Please design the insulation between a motor coil and the side of its steel tooth, one piece for each side. Coordinates: x from the tooth's centreline, y from the shaft's axis.

The tooth's flank stands at x = 5 from y = 42.5 to 54.5. At the outer end the yoke turns off square, with a 0.75 mm corner. At the inner end, from a corner of the same radius, the tip flares out to x = 9.5, sloping 24° toward the shaft. The stack is 42 mm long. Plastic caps continue the flank for 4.5 mm past both ends, the last 2 mm of it rounded off for the wire.

The coil is 5.2 mm thick and wound tight over the liner. The neighbouring tooth's half of the slot begins at 15° from the centreline. The supply is a 220 V class inverter, and we want at least 2.5 mm of surface path from wire to steel. Every tenth of a millimetre here costs copper. 720,000 a year.

Thickness is what costs copper, so the liner is film and not a moulding: PET faced with aramid paper, 0.25 mm in all, cut as a plain rectangle on a steel-rule die and folded hot over a form.

Folded, it follows three walls of the slot. One leg covers 8 mm of the yoke, out to x = 13 and short of the neighbour's half. The middle covers the flank. The last leg runs 4.6 mm along the sloping tip, so the coil's inner rows don't touch steel either.

It is 48 mm long and stands 3 mm past the stack at each end, lying against the caps. With the film's own edge that gives a surface path of 3.25 mm there. The shortest path is on the yoke: the coil reaches x = 10.45, so 2.55 mm of film and its edge leave 2.8 mm, still over the 2.5 mm you want.

Its outer bends match the 0.75 mm corners, so the film lies flat and takes only its own thickness from the winding. It needs no fastening, because the coil presses it home.

The part in FreeCAD (millimetres):

```python
"""Slot liner."""

import FreeCAD as App
import Part
from FreeCAD import Vector
from math import cos, radians, sin, tan

SHEET = 0.5
LAYERS = 84
STACK_L = SHEET * LAYERS
TOOTH_W = 10
YOKE_Y = 54.5
NECK_Y = 42.5
TIP_SLOPE = 24
SLOT_R = 0.75
FILM, LINER_W, LINER_LAP, LINER_TIP = 0.25, 13, 3, 4.6  # creepage from the wire to the core: 3.25 at the stack's ends, 2.8 on the yoke


def slope(height, angle):
    return height * tan(radians(angle))


def polar(radius, angle):
    return radius * cos(radians(angle)), radius * sin(radians(angle))


def outline(points):
    """A face through (x, y) or (x, y, corner radius)."""
    corners = [Vector(p[0], p[1], 0) for p in points]
    edges, starts, ends = [], [], []
    for i, (point, corner) in enumerate(zip(points, corners)):
        if len(point) == 2:
            starts.append(corner)
            ends.append(corner)
            continue
        radius = point[2]
        back = (corners[i - 1] - corner).normalize()
        ahead = (corners[(i + 1) % len(corners)] - corner).normalize()
        inward = (back + ahead).normalize()
        half = back.getAngle(ahead) / 2
        starts.append(corner + back * (radius / tan(half)))
        ends.append(corner + ahead * (radius / tan(half)))
    for i, (point, corner) in enumerate(zip(points, corners)):
        if len(point) > 2:
            radius = point[2]
            inward = (starts[i] + ends[i] - corner * 2).normalize()
            half = (starts[i] - corner).getAngle(ends[i] - corner) / 2
            middle = corner + inward * (radius / sin(half) - radius)
            edges.append(Part.Arc(starts[i], middle, ends[i]).toShape())
        edges.append(Part.LineSegment(ends[i], starts[(i + 1) % len(starts)]).toShape())
    return Part.Face(Part.Wire(edges))


def liner_path(offset):
    """The slot's wall from the yoke's end to the tooth's tip, or the line that lies offset inside it."""
    (tx, ty), (nx, ny) = polar(LINER_TIP, -TIP_SLOPE), polar(offset, 90 - TIP_SLOPE)
    x, radius = TOOTH_W / 2 + offset, SLOT_R - offset
    return [(LINER_W, YOKE_Y - offset), (x, YOKE_Y - offset, radius), (x, NECK_Y + slope(offset, (90 - TIP_SLOPE) / 2), radius),
            (TOOTH_W / 2 + tx + nx, NECK_Y + ty + ny)]


def make_slot_liner():
    half_length = STACK_L / 2 + LINER_LAP
    face = outline(liner_path(0) + liner_path(FILM)[::-1])
    return face.translated(Vector(0, 0, -half_length)).extrude(Vector(0, 0, 2 * half_length))


result = make_slot_liner()
Part.show(result)
```
